Water that gets into a spraying drone's hollow arm must not run along it into the body, so the opening through which the arm's leads pass has to be shut, on four arms or 12,000 times a year. The opening is 16 mm wide and 23 mm high with 5 mm corners, in a 3 mm metal web; from its centre, two 5.4 mm leads pass at (±3.2, -1.2) and one of 2.5 mm at (0, 4.2), and all three already have plugs on their ends that are far larger than the leads. On the outer side a hinge leaf stands 10.7 mm from the centre toward -x and there is 15 mm of depth, on the inner side the bore is 30 mm wide, and the leads flex whenever the arm is folded.

With the plugs already on, nothing can be threaded over these leads, so the seal has to open sideways. Each lead gets a hole of its own diameter and a slit from there out to the rim, and it is laid in from the side. The slits are 0.5 mm wide as moulded.

The plug is 17.2 × 24.2 mm, or 0.6 mm oversize on every side. Pushing it into the opening closes the slits and presses the holes on the leads. It is 4.5 mm long, so it passes the 3 mm web and stands 1.5 mm beyond it. EPDM is soft enough for that and withstands water and farm chemicals diluted in it. Mineral oil and the solvents in some concentrates swell it, so a seal that they have swollen has to be replaced.

A flange 1.5 mm thick and 2 mm wider all round than the opening stops it on the outer side. Its edge lies 10 mm from the centre and so clears the hinge leaf by 0.7 mm. It is pressed in a shut mould with its slits formed, so no cutting follows.

CAD program (CadQuery, mm):

```python
"""Lead seal. Shuts the fork's web round the leads, so that no water runs along the arm into the body."""

import math
import cadquery as cq

SNUG = 0.4
WEB_T = 3
FORK_OPENING, ARM_LEADS = (16, 23), [(3.2, -1.2, 5.4), (-3.2, -1.2, 5.4), (0, 4.2, 2.5)]  # an XT90 plug passes the opening; x, y and diameter of each lead
SEAL_SLIT = 0.5


def panel(width, height, corner, thickness):
    return cq.Workplane("XY").rect(width, height).extrude(thickness).edges("|Z").fillet(corner)


def slit_hole(x, y, d, slit):
    """A hole for a lead, slit open to the rim: a lead is laid in from the side, with its plugs on."""
    return (
        cq.Workplane("XY")
        .circle(d / 2)
        .extrude(2 * WEB_T, both=True)
        .union(cq.Workplane("XY").center(10, 0).rect(20, slit).extrude(2 * WEB_T, both=True))
        .rotate((0, 0, 0), (0, 0, 1), math.degrees(math.atan2(y, x)))
        .translate((x, y, 0))
    )


width, height = FORK_OPENING
seal = panel(width + 4, height + 4, 7, 1.5).union(
    panel(width + 3 * SNUG, height + 3 * SNUG, 5.5, -WEB_T - 1.5)
)
for x, y, d in ARM_LEADS:
    seal = seal.cut(slit_hole(x, y, d, SEAL_SLIT))

result = seal
```
